- Frames a drop-down oven door on a stove's sheet front and carries its pivots.
- Datum: the door's centre, on the front's outer face.
- Door: 311 wide, 254 high, 22 mm deep. A 3 mm stay on each side makes it 317 mm wide.
- Pivot axis: level, 127 mm below the datum and 8 mm out; an M5 pivot screw enters from each side.
- With the door open, each stay hooks behind the 1.2 mm front at 157 mm to the side and 36 mm below the datum, and pulls it outward. Worst case 280 N on one hook with a dish on the door; about 550 N on each if the door is let fall.
- Room: 190 mm to each side, 145 mm upward.
- Visible, hot and wiped often. 2,000 a year.

The frame needs pivots, a rounded visible face and bars stiff enough to back a thin panel. Die-cast A380 aluminium, polished, gives all three in one piece. It is an upside-down U: the bottom stays open for the door to swing down.

The bars are 7 mm wide and 12 mm high, and leave 4 mm beside the door, so the stays pass with 1 mm to spare. Each side ends in a lug 14 mm high with the M5 pivot hole.

Six M4 screws enter from behind. On the sides they sit at the ends, 208 mm apart, so no hole weakens the bar near the hook. With 280 N there, the bar sees 280 x 71 x 137 / 208 / 142 mm³ = 92 MPa. A falling door would bring it to about 180 MPa, above its yield of some 160 if the panel gave no help, so that needs a drop test. Two degrees of draft on the bars and 1.5 on the lugs release it from the die.

The model, in OpenSCAD:

```openscad
// Oven surround.

$fn = 96;

FRAME_THREAD = 5.9;
FRAME_DRILL = 7;
DIE_DRAFT = 2;
LUG_DRAFT = 1.5;
OVEN_Z = 469;
OVEN_FRAME_W = 333;
OVEN_FRAME_BAR = 7;
OVEN_FRAME_Z = [335, 605];
OVEN_DOOR_H = 254;
OVEN_FRAME_H = 12;
PIVOT_OUT = 8;
PIVOT_Z = OVEN_Z - OVEN_DOOR_H / 2;
OVEN_BAR_X = (OVEN_FRAME_W - OVEN_FRAME_BAR) / 2;
OVEN_FRAME_SCREWS = [for (s = [-1, 1], p = [  // away from where the stays' hooks bend the bars
    [OVEN_BAR_X, 362],
    [OVEN_BAR_X, 570],
    [140, OVEN_FRAME_Z[1] - OVEN_FRAME_BAR / 2]
]) [s * p[0], p[1] - OVEN_Z]];

FRAME_FILLET = 2;
OUTER_R = 5;
INNER_R = 3;
low = OVEN_FRAME_Z[0] - OVEN_Z;
high = OVEN_FRAME_Z[1] - OVEN_Z;
pivot = PIVOT_Z - OVEN_Z;
small_fn = 48;  // for the lugs' corners and the screw holes
eps = 0.01;

// Flank of a frame bar from its foot to its top face, as [inset, z]: draft, then fillet.
fillet_steps = 10;
fillet_inset = (OVEN_FRAME_H - FRAME_FILLET) * tan(DIE_DRAFT) + FRAME_FILLET / cos(DIE_DRAFT);
flank = concat([[0, 0]], [
    for (i = [0 : fillet_steps])
        let (a = DIE_DRAFT + (90 - DIE_DRAFT) * i / fillet_steps)
        [fillet_inset - FRAME_FILLET * cos(a), OVEN_FRAME_H - FRAME_FILLET + FRAME_FILLET * sin(a)]
]);

// Blind tapped hole up from z = 0, drilled to that depth.
module tapped(d, core, thread, depth) {
    rotate_extrude($fn = small_fn)
        polygon([[0, -eps], [d / 2, -eps], [d / 2, thread], [core / 2, thread],
                 [core / 2, depth], [0, depth + 0.3 * core]]);
}

// Rounded rectangle at z = 0 that narrows toward the top.
module drafted(w, h, r, height, draft) {
    hull()
        for (x = [-1, 1], y = [-1, 1])
            translate([x * (w / 2 - r), y * (h / 2 - r), 0])
                cylinder(h = height, r1 = r, r2 = r - height * tan(draft), $fn = small_fn);
}

// Section of the frame at angle a of the corner on side s: up the outer flank, down the inner one.
function corner_section(s, a) = concat(
    [for (p = flank) [
        s * (OVEN_FRAME_W / 2 - OUTER_R) + (OUTER_R - p[0]) * cos(a),
        high - OUTER_R + (OUTER_R - p[0]) * sin(a),
        p[1]
    ]],
    [for (i = [len(flank) - 1 : -1 : 0]) let (p = flank[i]) [
        s * (OVEN_FRAME_W / 2 - OVEN_FRAME_BAR - INNER_R) + (INNER_R + p[0]) * cos(a),
        high - OVEN_FRAME_BAR - INNER_R + (INNER_R + p[0]) * sin(a),
        p[1]
    ]]
);

// The same section at the lower end of a side bar, level with the pivots.
function end_section(s, a) = [for (p = corner_section(s, a)) [p[0], pivot, p[2]]];

// Two side bars and the top bar, from the right pivot round to the left one.
module frame() {
    corner_steps = 16;
    sections = concat(
        [end_section(1, 0)],
        [for (i = [0 : corner_steps]) corner_section(1, 90 * i / corner_steps)],
        [for (i = [0 : corner_steps]) corner_section(-1, 90 + 90 * i / corner_steps)],
        [end_section(-1, 180)]
    );
    n = len(sections);
    m = len(sections[0]);

    polyhedron(
        points = [for (section = sections) for (p = section) p],
        faces = concat(
            [[for (j = [m - 1 : -1 : 0]) j]],
            [for (i = [0 : n - 2]) for (j = [0 : m - 1])
                let (k = (j + 1) % m)
                [i * m + j, i * m + k, (i + 1) * m + k]],
            [for (i = [0 : n - 2]) for (j = [0 : m - 1])
                let (k = (j + 1) % m)
                [i * m + j, (i + 1) * m + k, (i + 1) * m + j]],
            [[for (j = [0 : m - 1]) (n - 1) * m + j]]
        ),
        convexity = 6
    );
}

module oven_surround_casting() {
    frame();
    // lugs
    for (s = [-1, 1])
        translate([s * OVEN_BAR_X, pivot, 0])
            drafted(OVEN_FRAME_BAR + 0.2, 2 * (pivot - low), 1.5, PIVOT_OUT + 6, LUG_DRAFT);
}

module pivot_hole() {
    translate([0, pivot, PIVOT_OUT])
        rotate([0, 90, 0])
            cylinder(h = 2 * OVEN_FRAME_W, r = 2.5, center = true);
}

module screw_holes() {
    for (p = OVEN_FRAME_SCREWS)
        translate([p[0], p[1], 0])
            tapped(4, 3.3, FRAME_THREAD, FRAME_DRILL);
}

difference() {
    oven_surround_casting();
    pivot_hole();
    screw_holes();
}
```
